- Carries the motor and the pulley shaft's bearing housing on top of a wafer lift's head, and holds their belt distance.
- Datum: pulley shaft axis; y toward the motor; mm.
- Head: two walls, 6 thick and 55 wide, centred on y -20 and 76. M3 threads at x ±15 in both; 3 mm dowels at (10.5, -20) and (0, 76).
- Bearing housing: 23 mm spigot on the datum, 36 mm flange on top, three M2.5 screws on a 29 mm circle at 30, 150 and 270 degrees.
- Motor below, at y 43.4: pilot 38.1, four M4 on a 47.14 square. It must shift 1 mm either way along y.
- Long 4 mm hex keys pass down at x ±9, y 80.5, to M5 bolts in the lift's foot.
- Motor 0.45 kg; belt force up to 50 N.
- Yearly need: 400.

Belt distance and shaft position both depend on this plate, so it is one flat piece of 6061, milled to 55 x 102 x 5 mm. The 23 mm housing bore and the dowel holes are cut in the same set-up, which puts the pulley shaft where the head's dowels say it should be.

The belt is tensioned by moving the motor. Its four screw holes are slots 4.5 mm wide with 2 mm of travel, and the pilot's opening is 39 mm wide with the same travel. The opening stays 11.4 mm from the housing's bore, so the bridge between shaft and motor is solid where the belt pulls.

The housing's M2.5 threads use the full 5 mm. Two shallow flutes, 1.5 mm deep in the rear edge, let the keys pass. The thinnest places are 1.2 mm, between the head's rear screw holes and the flutes, and 1.3 mm, between the head's screw holes and the plate's ends.

CAD program (build123d, mm):

```python
"""Top plate."""

import math
from dataclasses import dataclass
from build123d import *

DOWN = (0, 0, -1)
SIDES = (-1, 1)
ON_FLOOR = (Align.CENTER, Align.CENTER, Align.MIN)
PITCH = {2: 0.4, 2.5: 0.45, 3: 0.5, 4: 0.7, 5: 0.8, 6: 0.75, 15: 1}  # M6 and M15 are fine threads
CLEAR = {2: 2.4, 2.5: 2.9, 3: 3.4, 4: 4.5, 5: 5.5, 6: 6.6}
LEAD_IN = 0.3
SLIP = 0.02
FOOT_BACK_HOLE, FLUTE_R, FLUTE_DEPTH = (9, 80.5), 10.5, 1.5  # two flutes in the plate's rear edge let a straight key down to the foot's bolts
DOWEL_D = 3
HEAD_W = 55
HEAD_L = 102
HEAD_Y = 28
HEAD_WALL = 6
TOP_T = 5
TOP_SCREW_X = 15
HEAD_FRONT, HEAD_BACK = HEAD_Y - HEAD_L / 2, HEAD_Y + HEAD_L / 2
HEAD_WALL_Y = (HEAD_FRONT + HEAD_WALL / 2, HEAD_BACK - HEAD_WALL / 2)
TOP_DOWELS = list(zip((10.5, 0), HEAD_WALL_Y))
MOTOR_Y = 43.4
MOTOR_HOLES = 47.14
PILOT_HOLE_D, TENSION_TRAVEL = 39, 2  # slots tension the belt
SEAT_D = 23
SEAT_SCREW_R = 14.5


def grid(width, height, x=0, y=0):
    return [(x + a * width / 2, y + b * height / 2) for b in SIDES for a in SIDES]


def polar(radius, count, start):
    return [(radius * math.cos(a), radius * math.sin(a)) for a in (math.radians(start + k * 360 / count) for k in range(count))]


def facing(at, way):
    """The place at a point whose z axis runs that way."""
    return Plane(origin=at, z_dir=way).location


def span(x0, x1, y0, y1, mode=Mode.ADD):
    """A rectangle between its four sides."""
    with Locations(((x0 + x1) / 2, (y0 + y1) / 2)):
        Rectangle(x1 - x0, y1 - y0, mode=mode)


@dataclass(frozen=True)
class Holes:
    """Like holes, from their mouths along one way. Depth is that of the thread or the fit."""
    name: str
    at: list
    along: tuple
    d: float
    depth: float
    kind: str = "drilled"  # or tapped, reamed, or flat at the bottom
    through: bool = True
    counterbore: tuple = ()

    @property
    def drill_d(self):
        return round(self.d - PITCH[self.d], 2) if self.kind == "tapped" else round(self.d - 0.2, 1) if self.kind == "reamed" else self.d

    @property
    def drill_depth(self):
        return self.depth + (2 * PITCH[self.d] if self.kind == "tapped" else 0.6 if self.kind == "reamed" else 0)

    @property
    def point(self):
        return self.drill_d / 2 / math.tan(math.radians(59))

    def inside(self, at, depth):
        return tuple(Vector(at) + Vector(self.along) * depth)


def cut_holes(groups):
    for holes in groups:
        with Locations(*[facing(at, holes.along) for at in holes.at]):
            Cylinder(holes.d / 2, holes.depth, align=ON_FLOOR, mode=Mode.SUBTRACT)
            if holes.counterbore:
                Cylinder(holes.counterbore[0] / 2, holes.counterbore[1], align=ON_FLOOR, mode=Mode.SUBTRACT)
            if holes.kind == "reamed":
                Cone(holes.d / 2 + LEAD_IN, holes.d / 2, LEAD_IN, align=ON_FLOOR, mode=Mode.SUBTRACT)
            if not holes.through:
                Cylinder(holes.drill_d / 2, holes.drill_depth, align=ON_FLOOR, mode=Mode.SUBTRACT)
                with Locations((0, 0, holes.drill_depth)):
                    Cone(holes.drill_d / 2, 0, holes.point, align=ON_FLOOR, mode=Mode.SUBTRACT)


TOP_SCREWS = [(s * TOP_SCREW_X, y) for y in HEAD_WALL_Y for s in SIDES]
FLUTES = [(s * FOOT_BACK_HOLE[0], HEAD_BACK - FLUTE_DEPTH + FLUTE_R) for s in SIDES]
MOTOR_SCREWS = grid(MOTOR_HOLES, MOTOR_HOLES, y=MOTOR_Y)
SEAT_SCREWS = polar(SEAT_SCREW_R, 3, 30)
TOP_PLATE_HOLES = [
    Holes("head screws", [(*p, TOP_T) for p in TOP_SCREWS], DOWN, CLEAR[3], TOP_T),
    Holes("head dowels", [(*p, TOP_T) for p in TOP_DOWELS], DOWN, DOWEL_D + SLIP, TOP_T, "reamed"),
    Holes("seat screws", [(*p, TOP_T) for p in SEAT_SCREWS], DOWN, 2.5, TOP_T, "tapped"),
]

with BuildPart() as plate:
    with BuildSketch():
        span(-HEAD_W / 2, HEAD_W / 2, HEAD_FRONT, HEAD_BACK)
        with Locations(*FLUTES):
            Circle(FLUTE_R, mode=Mode.SUBTRACT)
        with Locations((0, MOTOR_Y)):
            SlotCenterToCenter(TENSION_TRAVEL, PILOT_HOLE_D, rotation=90, mode=Mode.SUBTRACT)
        with Locations(*MOTOR_SCREWS):
            SlotCenterToCenter(TENSION_TRAVEL, CLEAR[4], rotation=90, mode=Mode.SUBTRACT)
    extrude(amount=TOP_T)
    cut_holes([*TOP_PLATE_HOLES, Holes("seat bore 23 H7", [(0, 0, TOP_T)], DOWN, SEAT_D, TOP_T, "reamed")])

result = plate.part
```
